Please design the magnetic needle of a hand compass for northern latitudes, where the earth's field pulls the north end down.

It sits on a hub and turns about the hub's axis in light oil. The hub has a Ø2.9 neck, and grips the needle between a Ø4 shoulder above and a Ø3.5 rim below, 0.4 mm apart. The chamber is clear to a radius of 17.7 mm wherever the needle can tilt or lift. It must still swing at 5° of tilt.

The user lines it up between two engraved lines with 2.8 mm between them, and must tell north from south at a glance, by shape as well as colour. It should hang level without being trimmed by hand. We make 50,000 a year.

Hard steel strip keeps its magnetism, so the needle is stamped from 0.4 mm spring steel, the thickness the hub grips. Hole and outline come in one stroke, which keeps it balanced. It is then tumbled and painted, and magnetised on its hub.

At 2.2 mm wide it shows 0.3 of daylight each side between the lines. The hub's 3 mm hole would cut such a strip in two, so the middle swells to a 7.6 mm eye.

North is a point and south a square end, each reaching 17 mm from the axis, 0.7 inside the chamber. The shapes do a second job. The point lacks two corners that the tail keeps, so the south end is heavier by about 75 mg·mm, against the field's downward pull on the north end. How level it hangs is to be checked on samples. Outer corners are rounded 0.3.

CAD program (OpenSCAD, mm):

```openscad
// Needle.

$fn = 96;

NEEDLE_TIP = 17.25;
NEEDLE_W = 2.2;
NEEDLE_POINT = 1.8;
NEEDLE_EYE = 7.6;
NEEDLE_TAIL = 17;  // the square tail marks south, and its weight balances the field's dip in northern latitudes
NEEDLE_T = 0.4;
NEEDLE_FILLET = 0.3;
HUB_NECK = 3;

shoulder = NEEDLE_TIP - NEEDLE_POINT;
side = NEEDLE_W / 2;

module blade() {
    offset(r = NEEDLE_FILLET)
        offset(delta = -NEEDLE_FILLET)
            polygon([
                [NEEDLE_TIP, 0],
                [shoulder, side],
                [-NEEDLE_TAIL, side],
                [-NEEDLE_TAIL, -side],
                [shoulder, -side]
            ]);
}

module needle() {
    linear_extrude(NEEDLE_T)
        difference() {
            // fillets the inner corners where the blade meets the eye
            offset(r = -NEEDLE_FILLET)
                offset(delta = NEEDLE_FILLET)
                    union() {
                        blade();
                        circle(d = NEEDLE_EYE);
                    }
            circle(d = HUB_NECK);
        }
}

needle();
```
